At the low end of an offcut conveyor the belt turns round a tail roller, which must slide to tension it. This plate guides the roller's far end. Measure from the axle's normal centre and the plate's inner face.

- Axle end: 12.9 mm, 12 mm deep, travelling 20 mm forward and 15 mm back. An M6 × 90 screw along the travel, 6.25 mm deep, draws it; the setting must lock.
- Nip guard's pin: 5 mm, 5.5 mm deep, 18 mm forward, 15 mm up; it travels with the axle.
- Side rail: channel 48 × 14 × 2 mm, ending 58 mm forward, centred 3 mm up, outer face 14.5 mm out. M8 frame screws, 20 mm apart, cross it 70 mm forward.
- Castor: M6 bolt from below, 108 mm forward, 6.25 mm in.
- Tail pan: M4 screws from below, 42 mm forward and 34 mm back, 8.5 mm in.
- End wall: 76.5 mm back. Hopper welds need 1 mm beside the plate from 50 mm forward to the rear.

Pull: 800 N when overtightened. Paper dust, dry. Yearly need: 150.

The axle end slides in a slot of 47.9 × 13.1 mm, which gives exactly the 35 mm of travel. The slot is blind, 12.5 mm deep, so its floor also stops the axle endways. A second groove, 5.2 mm wide, guides the pin and keeps the nip guard level at every setting.

The take-up screw enters from the rear face. That face lies 68 mm behind the axle, which leaves 8.5 mm before the end wall for a 1.6 mm washer and a 6 mm head. An M6 thread from below crosses the screw's hole, for a set screw that locks it.

The plate is milled from 6061-T6 and anodised. Its 70 mm tongue fits inside the rail, whose end butts on a step and takes the pull. The castor's bolt threads into the tongue through the rail, so it also ties the two together.

Behind the step the outer face is cut back 1 mm for the hopper's welds. Through slot and groove about 390 mm² remains: 800 N gives 2 MPa on average.

CAD program (build123d, mm):

```python
"""Far tail plate. x = 0 is the axle's normal centre, with the rear toward +x; y points up from the belt's carrying face, so the axle lies at y = -27.
z = 0 is the inner face. The near plate is built first, toward +z, and mirrored at the end, so the far plate lies toward -z."""

from build123d import *

NEAR, FAR = -1, 1
SIDES = (NEAR, FAR)
CLEAR = {3: 3.4, 4: 4.5, 5: 5.5, 6: 6.6, 8: 9}
CORE = {4: (3.3, 2.5), 5: (4.2, 2.5), 6: (5, 3), 8: (6.8, 4)}  # tap drill, and how far it goes past a blind thread
SHEET = 1.5  # the hopper wall outside the rail, so it also sets PLATE_OUT and PLATE_T; default depth of drill()
BELT_Z = 92
BELT_T = 2
SLOT_PLAY = 0.2
WALL_Y, PLATE_IN = 276, 260
PLATE_OUT = WALL_Y - SHEET
PLATE_T = PLATE_OUT - PLATE_IN
MEMBER_X, MEMBER_S, MEMBER_PITCH = (40, 830), (60, 484), 20
RAIL_H, RAIL_END = 48, 12
RAIL_T = 2
RAIL_X, RAIL_S = ((start - RAIL_END, end + RAIL_END) for start, end in (MEMBER_X, MEMBER_S))
MEMBER_DROP = RAIL_H / 2
TONGUE_L, TONGUE_PLAY, TONGUE_CHAMFER = 70, 0.2, 2
TONGUE_H, TONGUE_T = RAIL_H - 2 * (RAIL_T + TONGUE_PLAY), PLATE_T - RAIL_T
PLATE_LOW = -TONGUE_H / 2 - MEMBER_DROP
PLATE_R = 4.5
PLATE_TAIL_X = 968
TAIL_RELIEF_X, TAIL_RELIEF = 850, 1  # from here on the tail plates stand clear of the hopper's welded corners
LEAD_IN = 1  # on the seats of the roller axles
ROLLER_D = 50
ROLLER_DROP = BELT_T + ROLLER_D / 2
TAIL_X = 900
TAKE_UP = (-20, 15)
LOCK_X = 950
LOCK_THREAD = 23
SPIGOT_D = 12.9
ARM_PIN = (18, 15)
ARM_PIN_D = 5
PIN_GROOVE_DEPTH, PIN_OVERRUN = 6.5, 1
PAN_SCREW_X, PAN_SCREW_Y, PAN_THREAD = (858, 934), 268.5, 9
TAIL_CASTOR_X = 792
TAIL_CASTOR = (35, 16, BELT_Z - RAIL_H, 6)
STEM_THREAD = 16
TAIL_SHOULDERS = [Location((RAIL_X[1] - TAIL_X, -MEMBER_DROP), 180)]


def drill(face, points, d, depth=SHEET):
    """Holes from a plane along its normal, or against it if the depth is negative."""
    with BuildSketch(face) as holes:
        with Locations(*points):
            Circle(d / 2)
    extrude(holes.sketch, depth, dir=face.z_dir, mode=Mode.SUBTRACT)


def tap(face, points, d, depth):
    """Blind threads from a plane along its normal, with the core hole and its point beyond them."""
    core, beyond = CORE[d]
    drill(face, points, d, depth)
    drill(face, points, core, depth + beyond)
    with Locations(*(face.location * Pos(*point, depth + beyond) for point in points)):
        Cone(core / 2, 0, 0.3 * core, align=STANDING, mode=Mode.SUBTRACT)


STANDING = (Align.CENTER, Align.CENTER, Align.MIN)


def tongue_holes(shoulder):
    return [tuple((shoulder * Pos(RAIL_END, way * MEMBER_PITCH / 2)).position)[:2] for way in SIDES]


def tongue(shoulder):
    """Steps a plate down to fit inside a rail. Its chamfers clear the rail's bends and run out past the shoulder."""
    outer, bevel = Plane(shoulder * Pos(Z=PLATE_T)), RAIL_T + TONGUE_CHAMFER + 1
    with BuildSketch(outer) as rebate:
        Rectangle(2 * TONGUE_L, 3 * RAIL_H, align=(Align.MIN, Align.CENTER))
    extrude(rebate.sketch, -RAIL_T, mode=Mode.SUBTRACT)
    with BuildSketch(outer) as chamfers:
        with Locations(*((TONGUE_L / 2, way * (TONGUE_H / 2 + 1)) for way in SIDES)):
            SlotCenterToCenter(TONGUE_L, 2 * bevel)
    extrude(chamfers.sketch, 0.5 - bevel, taper=45, mode=Mode.SUBTRACT)
    drill(Plane.XY, tongue_holes(shoulder), CLEAR[8], PLATE_T)


def tail_outline():
    with BuildSketch() as outline:
        with Locations((PLATE_TAIL_X - TAIL_X, -MEMBER_DROP)):
            RectangleRounded(PLATE_TAIL_X - RAIL_X[1] + TONGUE_L, TONGUE_H, PLATE_R, align=(Align.MAX, Align.CENTER))
    return outline.sketch


def take_up_slot():
    with BuildSketch() as slot:
        with Locations((sum(TAKE_UP) / 2, -ROLLER_DROP)):
            SlotOverall(TAKE_UP[1] - TAKE_UP[0] + SPIGOT_D, SPIGOT_D + SLOT_PLAY)
    return slot.sketch


def pin_groove():
    """Guides the pin of a guard arm."""
    with BuildSketch() as groove:
        with Locations((sum(TAKE_UP) / 2 - ARM_PIN[0], ARM_PIN[1] - ROLLER_DROP)):
            SlotCenterToCenter(TAKE_UP[1] - TAKE_UP[0] + 2 * PIN_OVERRUN, ARM_PIN_D + SLOT_PLAY)
    return groove.sketch


def make_near_tail_plate():
    """The tail axle slides in a slot in the inner face; the take-up screw comes in from the end, and its lock screw from below."""
    with BuildPart() as plate:
        extrude(tail_outline(), PLATE_T)
        tongue(*TAIL_SHOULDERS)
        with Locations((TAIL_RELIEF_X - TAIL_X, -MEMBER_DROP, PLATE_T)):
            Box(PLATE_TAIL_X - TAIL_RELIEF_X, RAIL_H, TAIL_RELIEF, align=(Align.MIN, Align.CENTER, Align.MAX), mode=Mode.SUBTRACT)
        extrude(take_up_slot(), TONGUE_T, mode=Mode.SUBTRACT)
        chamfer(plate.edges(Select.LAST).group_by(Axis.Z)[0], LEAD_IN)
        extrude(pin_groove(), PIN_GROOVE_DEPTH, mode=Mode.SUBTRACT)
        drill(Plane.YZ, [(-ROLLER_DROP, TONGUE_T / 2)], CLEAR[6], PLATE_TAIL_X - TAIL_X)
        underside = Plane.ZX.offset(PLATE_LOW)
        tap(underside, [(TONGUE_T / 2, LOCK_X - TAIL_X)], 6, LOCK_THREAD)
        tap(underside, [(TONGUE_T / 2, TAIL_CASTOR_X - TAIL_X)], TAIL_CASTOR[3], STEM_THREAD)
        tap(underside, [(PAN_SCREW_Y - PLATE_IN, x - TAIL_X) for x in PAN_SCREW_X], 4, PAN_THREAD)
    return plate.part


part = make_near_tail_plate()
about = Plane.XY

with BuildPart() as piece:
    add(part)
    mirror(about=about, mode=Mode.REPLACE)

result = piece.part
```
